Filtered air enters a vacuum oven at a rear port and must reach the vent valve at the front through this part. Both ends go into twin-ferrule connectors for 10 mm tube, which need 25 mm of straight. Take the tube's stop in the valve's connector as datum, its mouth facing the rear. The port's stop then lies 516.5 mm further back, 157 higher and, seen from the rear, 4 to the right, its mouth facing the front. Another 10 mm tube runs 81 mm above the datum's axis and turns upward 418.5 mm behind the datum; this one must pass behind it without touching. The valve shuts the line off from the oven, so at most one atmosphere acts on it. It is needed 600 times a year.

Both connectors point along the same direction, so two right-angle bends join them. Although the port sits 4 mm to one side, the rising leg simply leans by 1.5°, and the whole tube still lies in one plane. It can be bent without turning it between bends and checked flat on a plate.

The rising leg stands 453.5 mm behind the datum. That leaves 25 mm of air to the other tube and, after a 20 mm bend, 43 mm of straight at the port, more than the ferrules ask.

Tube 10 × 1 fits the connectors and gives an 8 mm bore. The wall is far more than one atmosphere needs, but the ferrules must bite into it. Annealed seamless 316L takes a bend radius of twice its diameter and is soft enough for the ferrules. The cut length is about 656 mm.

The model, in FreeCAD:

```python
"""Vent tube."""

import FreeCAD as App
import Part
from FreeCAD import Vector

DEPTH = 625
PORT_X, PORT_ZS = 755, (637, 553)  # vacuum, vent
PANEL_X = 751
FASCIA_T = 0.5
FASCIA_Y = DEPTH + FASCIA_T
VALVE_ZS = (477, 396)  # vacuum, vent
PORT_IN = 15
TUBE_D = 10
TUBE_WALL = 1
TUBE_BEND = 20
TUBE_STOP = 7
VALVE_L = 80
RISER_YS = (120, 85)
z0, y, z1 = VALVE_ZS[1], RISER_YS[1], PORT_ZS[1]
VENT_RUN = [(PANEL_X, FASCIA_Y - VALVE_L - TUBE_STOP, z0), (PANEL_X, y, z0), (PORT_X, y, z1), (PORT_X, PORT_IN + TUBE_STOP, z1)]
run = VENT_RUN
d = TUBE_D

points = [Vector(*p) - Vector(*run[0]) for p in run]

# Both bends are right angles, so each starts and ends TUBE_BEND from its corner
edges = []
start = points[0]
for before, corner, after in zip(points, points[1:], points[2:]):
    u = (corner - before).normalize()
    v = (after - corner).normalize()
    bend_start = corner - u * TUBE_BEND
    bend_end = corner + v * TUBE_BEND
    centre = bend_start + v * TUBE_BEND
    middle = centre + (u - v).normalize() * TUBE_BEND
    edges.append(Part.LineSegment(start, bend_start).toShape())
    edges.append(Part.Arc(bend_start, middle, bend_end).toShape())
    start = bend_end
edges.append(Part.LineSegment(start, points[-1]).toShape())
path = Part.Wire(edges)


def sweep(radius):
    profile = Part.Wire([Part.makeCircle(radius, points[0], points[1])])
    return path.makePipeShell([profile], True, False)


pipe = sweep(d / 2).cut(sweep(d / 2 - TUBE_WALL))

result = pipe
Part.show(result)
```
